Design the bar for the two middle conductors of a 630 A, 400 V busbar trunking section. Measure from its mid-length, mid-height and own centre plane in the stack.

- **Stack:** bars stand on edge at a 6 mm pitch, each in 0.5 mm of film good for 260 °C. Pads bear on the film at ±23 mm height. It is clamped out to ±245 mm.
- **Anchor:** a 17 mm cross bush at mid-length, its axis 29.5 mm below mid-height, must key the bar lengthwise.
- **Ends:** beyond ±311 mm both blades run parallel in 5 mm slots, 5.5 mm toward the outer neighbour, which swings away at 20° from 260 mm.
- **Joint:** a 13 mm spacer at ±347 mm is the depth stop, even with the section 4 mm high or low. Tips stay within ±370 mm.
- **Fault:** 30 kA for 1 s from 75 °C, ending at 200 °C or less.

We need 8,000 a year.

The fault sets the copper. Flat of 45 x 5 with 2 mm edge radii has 222 mm², so 30 kA is 135 A/mm². That takes it to 209 °C if it keeps all its heat; I estimate 199 °C with the film's share. Aluminium would need about 345 mm², or 7.7 mm of thickness at this height, and the slots take 5.

The flat is cut, offset, milled and tinned. A 10° offset shifts each blade between about 273 and 306 mm, beyond the clamped stretch and short of the slots.

Each notch is 14 mm wide with its root at 340.5 mm, where it meets the spacer. Its mouth flares to 22 mm, so a bar 4.5 mm high or low still finds the spacer. Tapered prongs and bevelled tips lead it in.

The bush lies in a seat 2 mm deep, which leaves 212 mm². There I estimate 212 °C, a miss I accept under this film.

CAD program (FreeCAD, mm):

```python
"""Inner bar. Conductors B and C.

x runs along the bar from its mid-length, y points down from mid-height, and z points toward the outer neighbour.
"""

from math import radians, sin, tan

import FreeCAD as App
import Part
from FreeCAD import Vector

BAR_T = 5
BAR_H = 45
BAR_EDGE_R = 2
BAR_BEND_R = 8
BLADE_PITCH = 17
KNEE_X = 305  # where the blades turn parallel again
TIP_X = 368
INNER_ANGLE = 10
TIP_BEVEL_L, TIP_BEVEL_ANGLE = 5, 15
NOTCH_W = 14  # passes round the spacer of a joint bolt
LEAD_L, LEAD_W = 10, 4
WRAP_T = 0.5  # four layers of PTFE film, which outlasts 30 kA for 1 s from full load
STACK_PITCH = BAR_T + 2 * WRAP_T
INNER_OFFSET = (BLADE_PITCH - STACK_PITCH) / 2
PAD_H = 13
ANCHOR_D = 17
ANCHOR_SEAT_R = 10
ANCHOR_DEPTH = (ANCHOR_D - PAD_H) / 2
ANCHOR_CROWN_R = 4  # the seat is rounded across the bar, to spare the film
PACK_X = -370
JOINT_BOLT_PITCH = 46
SPACER_D = 13
JOINT_BOLT_XS = (PACK_X + JOINT_BOLT_PITCH / 2, PACK_X - JOINT_BOLT_PITCH / 2)
NOTCH_ROOT_X = -JOINT_BOLT_XS[0] - SPACER_D / 2  # the depth stop


def offset_points(offset, angle, end_x):
    """The corners of a bar's centre line, where it sets out toward +z on the way to its blade."""
    return [(KNEE_X - offset / tan(radians(angle)), 0), (KNEE_X, offset), (end_x, offset)]


def corner_arc(before, corner, after, radius):
    """The arc that rounds a corner between two straight lines."""
    a = (before - corner).normalize()
    b = (after - corner).normalize()
    half = a.getAngle(b) / 2
    reach = radius / tan(half)
    middle = (a + b).normalize() * (radius / sin(half) - radius)
    return Part.Arc(corner + a * reach, corner + middle, corner + b * reach)


def centre_line(points):
    points = [Vector(x, 0, z) for x, z in points]
    edges = []
    start = points[0]
    for before, corner, after in zip(points, points[1:], points[2:]):
        arc = corner_arc(before, corner, after, BAR_BEND_R + BAR_T / 2)
        edges += [Part.LineSegment(start, arc.StartPoint).toShape(), arc.toShape()]
        start = arc.EndPoint
    edges.append(Part.LineSegment(start, points[-1]).toShape())
    return Part.Wire(edges)


def bar_section(x, z):
    """The section of a bar, square to the x axis."""
    corners = [
        Vector(x, sy * BAR_H / 2, z + sz * BAR_T / 2)
        for sy, sz in ((-1, -1), (1, -1), (1, 1), (-1, 1))
    ]
    arcs = [corner_arc(corners[i - 1], corners[i], corners[(i + 1) % 4], BAR_EDGE_R) for i in range(4)]
    edges = []
    for i in range(4):
        edges += [Part.LineSegment(arcs[i - 1].EndPoint, arcs[i].StartPoint).toShape(), arcs[i].toShape()]
    return Part.Wire(edges)


def bar_path(offset, angle, end_x):
    half = offset_points(offset, angle, end_x)
    return centre_line([(-x, z) for x, z in reversed(half)] + half)


def anchor_seat():
    """The saddle-shaped hollow in the middle of a bar's edge."""
    crown_y = BAR_H / 2 - ANCHOR_DEPTH - ANCHOR_CROWN_R
    centre = Vector(0, crown_y, -ANCHOR_CROWN_R - ANCHOR_SEAT_R)
    circle = Part.makeCircle(ANCHOR_SEAT_R, centre, Vector(0, 1, 0))
    return Part.Face(Part.Wire(circle)).revolve(Vector(0, crown_y, 0), Vector(1, 0, 0), 180)


offset = INNER_OFFSET
angle = INNER_ANGLE

path = bar_path(offset, angle, TIP_X)
flat = path.makePipeShell([bar_section(-TIP_X, offset)], True, False)
bevel = TIP_BEVEL_L * tan(radians(TIP_BEVEL_ANGLE))

# Seat for the anchor bush
part = flat.cut(anchor_seat())

# Lead-in on both faces of each tip
for sx in (1, -1):
    for sz in (1, -1):
        points = [
            Vector(sx * x, -BAR_H, offset + sz * z)
            for x, z in ((TIP_X - TIP_BEVEL_L, BAR_T / 2), (TIP_X, BAR_T / 2 - bevel), (TIP_X, BAR_T))
        ]
        wedge = Part.Face(Part.makePolygon(points + points[:1])).extrude(Vector(0, 2 * BAR_H, 0))
        part = part.cut(wedge)

# Notch for a joint bolt, between two tapered prongs
low = offset - BAR_T
up = Vector(0, 0, 2 * BAR_T)
root_x = NOTCH_ROOT_X + NOTCH_W / 2
root = Part.Arc(
    Vector(root_x, NOTCH_W / 2, low),
    Vector(NOTCH_ROOT_X, 0, low),
    Vector(root_x, -NOTCH_W / 2, low),
)
mouth = Part.makePolygon([
    Vector(root_x, -NOTCH_W / 2, low),
    Vector(TIP_X - LEAD_L, -NOTCH_W / 2, low),
    Vector(TIP_X, -NOTCH_W / 2 - LEAD_W, low),
    Vector(TIP_X, NOTCH_W / 2 + LEAD_W, low),
    Vector(TIP_X - LEAD_L, NOTCH_W / 2, low),
    Vector(root_x, NOTCH_W / 2, low),
])
cutters = [Part.Face(Part.Wire([root.toShape()] + mouth.Edges)).extrude(up)]
for sy in (1, -1):
    points = [
        Vector(TIP_X - LEAD_L, sy * BAR_H / 2, low),
        Vector(TIP_X, sy * BAR_H / 2, low),
        Vector(TIP_X, sy * (BAR_H / 2 - LEAD_W), low),
    ]
    cutters.append(Part.Face(Part.makePolygon(points + points[:1])).extrude(up))
for cutter in cutters:
    part = part.cut(cutter)
    part = part.cut(cutter.mirror(Vector(0, 0, 0), Vector(1, 0, 0)))

result = part.removeSplitter()
Part.show(result)
```
